- Ties the plastic head cover of a robot to its inner frame. 480 are needed a year.
- Datum: on the top face of a 20 mm wide aluminium rail, on the axis of an M5 x 12 screw that comes up through the rail's 2 mm wall.
- Cover: a smooth PC-ABS wall. At rail height its inner face stands 46.7 mm outboard of the datum, and it leans inboard by 10° going up. No screw may show outside.
- At two of the four places a notch takes up to 6 mm off one side of the wall, below 16 mm height.
- A bracket stands 22 mm away along the rail.
- The welded frame may be a millimetre out.
- Load: 60 N in any direction, a quarter of a person's push on the cover.
- Sheltered from rain, but outdoor heat and cold.

No screw may pass the wall, so the lug is bonded to it and screwed to the rail. It can be fixed to the rail first and the cover bonded on in place, which takes up the frame's error if the gap for adhesive is wide enough.

The foot lies on the rail, 16 mm high, with a 12 mm deep hole for an M5 threaded insert. From it an arm rises 50 mm along the wall at the same 10°, with 1.1 mm left for adhesive. A gap of 0.1 mm would be too little: where the rail stands 1 mm too far outboard, the lug would run 0.9 mm into the wall. With 1.1 mm, the gap lies between 0.1 and 2.1 mm, and needs a methacrylate adhesive that fills that much. Even where the notch cuts in, more than 700 mm² are bonded, so 60 N makes under 0.1 MPa on average.

The arm thins from 28 mm at the foot to 4 mm at its tip, where little load is left. The lug is 16 mm wide and stays clear of the bracket. It is printed in ASA on its side, so the layers run from foot to arm and the load doesn't pull them apart.

CAD program (FreeCAD, mm):

```python
"""Head lug. Bonded inside the head's wall."""

import math
import FreeCAD as App
import Part
from FreeCAD import Vector


def cos(degrees):
    return math.cos(math.radians(degrees))


def tan(degrees):
    return math.tan(math.radians(degrees))


WALL = 3
SEAM_Z = 901
SEAM_HALF = 150
SIDE_LEAN = 10
GLUE = 1.1  # takes up a millimetre of the frame's error


def side_x(z):
    return SEAM_HALF + (SEAM_Z - z) * tan(SIDE_LEAN)


TUBE = 20
FRAME_X = 110
TOP_RAIL_LOW = 826


inner = [(side_x(TOP_RAIL_LOW + TUBE + z) - (WALL + GLUE) / cos(SIDE_LEAN) - FRAME_X, z) for z in (0, 50)]
corners = [(-9, 0), inner[0], inner[1], (inner[1][0] - 4, inner[1][1]), (15, 16), (-9, 16)]
points = [Vector(x, -8, z) for x, z in corners]
lug = Part.Face(Part.makePolygon(points + points[:1])).extrude(Vector(0, 16, 0))

toe = Vector(inner[0][0], 0, inner[0][1])
lug = lug.makeFillet(2, [e for e in lug.Edges if e.CenterOfMass.distanceToPoint(toe) < 0.01])
lug = lug.cut(Part.makeCylinder(3, 12))  # M5 insert

result = lug
Part.show(result)
```
